Carries and covers a gripper's winch behind a robot wrist. Datum: tool axis and flange face, z up, y to the rear.

- Stands on a 6 mm plate at z = 0; 3.5 x 16 mm screws from below and 6.2 mm seats, 1.8 deep, at x = -33.5 and 10.5, y = 46 and 90.
- Motor: vertical shaft at (-11.5, 57). Four 6 mm bosses with M3 threads, tops at z = 19, on an 18 x 33 grid about y = 64.5. Body 32 wide, y = 42 to 131.
- Drum on the shaft: 16 mm across, top at z = 34. Its M4 set screw, at z = 23.5, is reached from +x. The line leaves toward -x at y = 63, z = 30.
- Sheave: 8 x 3 mm on a 3 x 8 mm pin at (-81.7, 60.4, 30.3), tilted 41 degrees about x. Load 177 N; the line leaves it toward (-21, -14, -35) at 100 N.
- Circuit board: 35 x 44 mm about (-11.5, 109.5), underside at z = 19.1, plug facing the rear. 3.2 mm holes at x = -25.5 and 2.5, y = 91 and 118, for 2.9 x 9.5 mm screws from below.
- Wrist: radius 37.5 in front. Stay below z = 36.
- Ten a year.

The line pulls drum and sheave toward each other, so one stiff deck carries both. It is 7.5 mm thick and runs on to the left as the sheave's outrigger. The line also pulls the tip down with 56 N, about 50 mm from the hood's wall, which makes 2.8 N m. A 45 degree haunch deepens the outrigger to 18.5 mm there.

PETG is printed solid on its lid, so the layers run along the outrigger. The top lies at z = 34, and the front wall at y = 39 clears the wrist.

The motor hangs from four posts. The front left seat fits its boss with 0.1 mm of play and locates the motor; the others have 0.3, so that the boss pattern need not match exactly. A well 0.4 mm wider than the drum all round keeps a slack line in its groove, and a channel 2.4 mm wide leads it to the sheave.

Behind the deck the roof thins to 1.8 mm, which makes room for the board on its own posts. A 25 x 12 mm window admits the plug. Tenons 5.5 mm across locate the hood on its plate.

The model, in build123d:

```python
"""Winch hood. Motor and board hang under its deck and lid, and its outrigger carries the sheave; z = 0 stands on the plate."""

import math
from build123d import *

EDGE, BREAK = 0.5, 0.3  # lead-in chamfers, and broken edges
DISC_T = 6
M3_CLEAR = 3.4
M3_HEAD_D = 5.5
M5 = 5
HOOD_H = 34  # the top of the winch, which stays more than 10 under the arm's wrist housings
WINCH_X, DRUM_Y, MOTOR_Z = -11.5, 57, 19  # the motor's shaft, and the tops of its bosses
BOSS_D = 6
BOSS_GRID = (18, 33)
BOSS_Y = 7.5
SHAFT_L = 14
MOTOR_GRIP = 12
DRUM_R = 6
DRUM_D = 16
DRUM_BORE = 13.5
SET_Z = 4
HOOD_W, HOOD_FRONT, HOOD_REAR, HOOD_WALL, HOOD_CORNER = 40, 39, 134, 1.8, 3
DECK_T, DECK_REAR, TIP_R, WELL_PLAY, CHANNEL = 7.5, 86, 8, 0.4, (2.4, 5)  # the deck runs on to the left as the sheave's outrigger
HAUNCH = 14  # under the outrigger's root, at 45 degrees
POST_D, POST_SEAT, SEAT_PLAY = 9, 2, (0.1, 0.3, 0.3, 0.3)  # the seat that the line draws the motor against locates it, and the others have room
COLUMN_D = 8
COLUMN_GRID = (44, 44)
COLUMN_Y = 68
TENON_D = 5.5
TENON_L = 1.5
HOOD_PILOT = 2.8
HOOD_SCREW_L = 16
SHEAVE_R = 3.4
SHEAVE_D = 8
SHEAVE_W = 3
SHEAVE_PLAY = 0.2
SHEAVE_TILT = 41
AXLE_D = 3
AXLE_L = 8
AXLE_SPOT_D = 3.5
SHEAVE_AT = (-81.7, DRUM_Y + DRUM_R - SHEAVE_R * math.cos(math.radians(SHEAVE_TILT)), HOOD_H - DECK_T / 2)
BOARD_T = 1.6
BOARD_Y = 109.5
BOARD_Z = 19.1
BOARD_HOLES = ((-14, -18.5), (14, -18.5), (-14, 8.5), (14, 8.5))
BOARD_POST_D = 6
BOARD_PILOT = 2.3
INLET_AT = (0, 14.3)
WINDOW, TIE_LUG, TIE_SLOT = (25, 12), (9, 4), (4, 1.6)  # room for the supply plug (MC 1,5/4-STF-3,5), and the lug to which its lead is tied


def corners(grid, x, y):
    """The corners of a rectangle about x, y."""
    return [Pos(x + across * grid[0] / 2, y + along * grid[1] / 2) for across in (-1, 1) for along in (-1, 1)]


def column_places():
    return corners(COLUMN_GRID, WINCH_X, COLUMN_Y)


def boss_places():
    """The motor's four bosses, from its shaft."""
    return corners(BOSS_GRID, 0, BOSS_Y)


def hood_outline(inset=0):
    with BuildSketch() as outline:
        with Locations((WINCH_X, (HOOD_FRONT + HOOD_REAR) / 2)):
            RectangleRounded(HOOD_W - 2 * inset, HOOD_REAR - HOOD_FRONT - 2 * inset, HOOD_CORNER - inset)
    return outline.sketch


def sheave_place():
    """The sheave lies in the plane of the line's two runs."""
    return Pos(*SHEAVE_AT) * Rot(SHEAVE_TILT, 0, 0)


deck, lid, shaft = HOOD_H - DECK_T, HOOD_H - HOOD_WALL, Pos(WINCH_X, DRUM_Y)
tip_x, tip_y, _ = SHEAVE_AT
root_x, rear = WINCH_X - HOOD_W / 2 + HOOD_CORNER, column_places()[1].position
with BuildPart() as part:
    with BuildSketch():
        add(hood_outline())
        with Locations(*column_places()):
            Circle(COLUMN_D / 2)
    extrude(amount=HOOD_H)
    with BuildPart():
        with BuildSketch() as outrigger:
            Polygon((root_x, HOOD_FRONT), (root_x, rear.Y), rear, (tip_x - TIP_R, tip_y + TIP_R), (tip_x - TIP_R, tip_y - TIP_R), align=None)
            fillet(outrigger.vertices().group_by(Axis.X)[0], TIP_R - 2)
        extrude(amount=HOOD_H)
        with BuildSketch(Plane.XZ):
            Polygon((root_x, deck - HAUNCH), (root_x, HOOD_H), (tip_x - 2 * TIP_R, HOOD_H), (tip_x - 2 * TIP_R, deck), (root_x - HAUNCH, deck), align=None)
        extrude(amount=-HOOD_REAR, mode=Mode.INTERSECT)
    with BuildSketch(Plane.XY.offset(deck)):  # lug for the supply lead's tie, which stays under the hood's top
        with Locations((WINCH_X - HOOD_W / 2, HOOD_REAR - TIE_LUG[0])):
            RectangleRounded(2 * TIE_LUG[1], TIE_LUG[0], 1.5)
            Rectangle(*TIE_SLOT[::-1], align=(Align.MAX, Align.CENTER), mode=Mode.SUBTRACT)
    extrude(amount=lid - deck)
    extrude(hood_outline(HOOD_WALL), amount=deck, mode=Mode.SUBTRACT)
    with BuildSketch():
        add(hood_outline(HOOD_WALL))
        with Locations((WINCH_X, DECK_REAR)):
            Rectangle(HOOD_W, HOOD_REAR, align=(Align.CENTER, Align.MAX), mode=Mode.SUBTRACT)
    extrude(amount=lid, mode=Mode.SUBTRACT)
    with BuildSketch():  # tenons locate it on the plate
        with Locations(*column_places()):
            Circle(TENON_D / 2)
    extrude(amount=-TENON_L)
    chamfer(part.edges().group_by(Axis.Z)[0], BREAK)
    with Locations(*column_places()):
        Hole(HOOD_PILOT / 2, HOOD_SCREW_L - DISC_T + 2)
    with BuildSketch(Plane.XY.offset(deck)):  # posts, whose seats take the motor's bosses
        with Locations(shaft), Locations(*boss_places()):
            Circle(POST_D / 2)
    extrude(amount=MOTOR_Z - POST_SEAT - deck)
    for place, play in zip(boss_places(), SEAT_PLAY):
        with Locations(shaft * place * Pos(0, 0, MOTOR_Z - POST_SEAT) * Rot(180, 0, 0)):
            CounterSinkHole(BOSS_D / 2 + play, BOSS_D / 2 + EDGE, POST_SEAT, 90)
        with Locations(shaft * place * Pos(0, 0, HOOD_H)):
            CounterBoreHole(M3_CLEAR / 2, M3_HEAD_D / 2 + BREAK, HOOD_H - MOTOR_Z - MOTOR_GRIP, HOOD_H - MOTOR_Z)
    with Locations(shaft * Pos(0, 0, HOOD_H)):  # the well round the drum keeps a slack line in its groove
        CounterSinkHole(DRUM_D / 2 + WELL_PLAY, DRUM_D / 2 + WELL_PLAY + EDGE, HOOD_H, 90)
    with Locations(shaft * Pos(HOOD_W / 2, 0, MOTOR_Z + SHAFT_L - DRUM_BORE + SET_Z) * Rot(0, 90, 0)):  # way in for the drum's set screw
        Hole(M5 / 2, HOOD_WALL + 1)
    with Locations((WINCH_X, DRUM_Y + DRUM_R, HOOD_H)):
        Box(WINCH_X - tip_x - SHEAVE_D / 2 - SHEAVE_PLAY, *CHANNEL, align=(Align.MAX, Align.CENTER, Align.MAX), mode=Mode.SUBTRACT)
    with Locations(sheave_place()):
        Box(SHEAVE_D + 2 * SHEAVE_PLAY, 3 * DECK_T, SHEAVE_W + 2 * SHEAVE_PLAY, mode=Mode.SUBTRACT)
        with Locations((0, 0, AXLE_L)):
            CounterBoreHole(AXLE_D / 2, AXLE_SPOT_D / 2, AXLE_L / 2, 2 * AXLE_L)
    with BuildSketch(Plane((WINCH_X, BOARD_Y, lid))):
        with Locations(*BOARD_HOLES):
            Circle(BOARD_POST_D / 2)
            Circle(BOARD_PILOT / 2, mode=Mode.SUBTRACT)
    extrude(amount=BOARD_Z + BOARD_T - lid)
    with Locations((WINCH_X + INLET_AT[0], HOOD_REAR, BOARD_Z + BOARD_T - EDGE)):
        Box(WINDOW[0], 2 * HOOD_WALL + 1, WINDOW[1], align=(Align.CENTER, Align.CENTER, Align.MIN), mode=Mode.SUBTRACT)

result = part.part
```
